- Base for the tip cleaner of a soldering robot: an upright steel box, open at its lower end, that holds steel wool and catches old solder.
- Box: rectangular tube, 50.8 x 101.6 mm outside, 2 mm wall, 95 mm high. It is to be welded on, centred.
- Deck below: flat aluminium with two M3 threads, at (16, 58) and (-16, -58) mm from the box's middle, the second number along its length.
- The screws must go in from above with the box in place.
- Worst load: the robot runs the tip into the box's upper edge, 125 N across its width, 97 mm above the deck.
- Hot solder crumbs fall inside.
- One per machine, 150 a year.

The foot closes the box, keeps the crumbs off the deck and holds the cleaner down. A flat plate does all three: DC01, 1.9 mm thick, 56.8 x 130 mm, cut by laser and powder coated together with the box.

It stands 3 mm proud of the box's long sides, enough for a weld, and 14.2 mm at the ends, where the 3.4 mm screw holes lie. Each hole is 7.2 mm from the wall, so an M3 head and its key pass outside the box.

In a crash the plate tips about its long edge, and the far screw holds it: 125 x 97 / 44 = 276 N. Over the 7.2 mm to the wall, and some 20 mm of width, that bends the plate to about 165 MPa, near this sheet's yield. The cleaner's position should therefore be checked after a hard crash.

The model, in build123d:

```python
"""Cleaner foot."""

from math import radians, sin, tan
from build123d import *

PX, PY, PZ = Vector(1, 0, 0), Vector(0, 1, 0), Vector(0, 0, 1)
BOTH = (-1, 1)
CUT = Mode.SUBTRACT


def pair(half, middle=0):
    return middle - half, middle + half


def frame(origin, x, z):
    return Plane(origin, x_dir=x, z_dir=z).location


def oblong(x0, x1, y0, y1, r=0):
    return [(x0, y0, r), (x1, y0, r), (x1, y1, r), (x0, y1, r)]


GA14 = 1.9
CLEAR = {3: 3.4, 4: 4.5, 5: 5.5, 8: 9}
BOX_W = 50.8
BOX_SCREWS = [Vector(s * 16, s * 58, 0) for s in BOTH]


def contour(corners):
    """A closed wire through corners (x, y) or (x, y, radius)."""
    spots, runs = [Vector(*c[:2]) for c in corners], []
    for k, (corner, at) in enumerate(zip(corners, spots)):
        if len(corner) > 2 and corner[2]:
            back, on = (spots[k - 1] - at).normalized(), (spots[(k + 1) % len(spots)] - at).normalized()
            half, r = radians(back.get_angle(on)) / 2, corner[2]
            runs.append([at + back * (r / tan(half)), at + (back + on).normalized() * (r / sin(half) - r), at + on * (r / tan(half))])
        else:
            runs.append([at])
    edges = []
    for run, after in zip(runs, runs[1:] + runs[:1]):
        if len(run) == 3:
            edges.append(Edge.make_three_point_arc(*run))
        if (after[0] - run[-1]).length > 1e-6:
            edges.append(Edge.make_line(run[-1], after[0]))
    return Wire(edges)


def prism(corners, start, end, along="z", voids=(), mode=Mode.ADD):
    """Sketches an outline in (y, z), (x, z) or (x, y), and extrudes it along the third axis."""
    plane = {"x": Plane.YZ.offset(min(start, end)), "y": Plane.XZ.offset(-max(start, end)), "z": Plane.XY.offset(min(start, end))}[along]
    sketch = plane.location * Face(contour(corners), [contour(v) for v in voids])
    extrude(sketch, amount=abs(end - start), dir=plane.z_dir, mode=mode)


def block(xs, ys, zs, r=0, mode=Mode.ADD):
    """A box between these limits, its edges along z rounded by r."""
    prism(oblong(*xs, *ys, r), *zs, mode=mode)


def facing(spots, direction, lift=0):
    """A place at each spot, its z along direction, and moved that way by lift."""
    across = PY if abs(direction.X) > 0.9 else (PX - direction * direction.X)
    return [frame(Vector(spot) + direction * lift, across, direction) for spot in spots]


def turned(profile, spots=((0, 0, 0),), direction=PZ, mode=Mode.ADD):
    """Revolves a profile of (diameter, height), once at each spot."""
    sketch = Plane.XZ.location * Face(contour([(p[0] / 2, *p[1:]) for p in profile]))
    with Locations(*facing(spots, direction)):
        add(Solid.revolve(sketch, 360, Axis.Z), mode=mode)


def drill(spots, direction, d, depth, cone=False, sink=0):
    """Holes from the spots into the piece; cone: blind, with the drill's point; sink: the diameter of a 90 degree mouth."""
    mouth = [(sink, 0), (d, (sink - d) / 2)] if sink else [(d, 0)]
    turned([(0, 0), *mouth, (d, depth), (0, depth + 0.3 * d * cone)], spots, direction, CUT)


with BuildPart() as foot:
    block(pair(BOX_W / 2 + 3), pair(65), (0, GA14), 3)
    drill(BOX_SCREWS, PZ, CLEAR[3], GA14)

result = foot.part
```
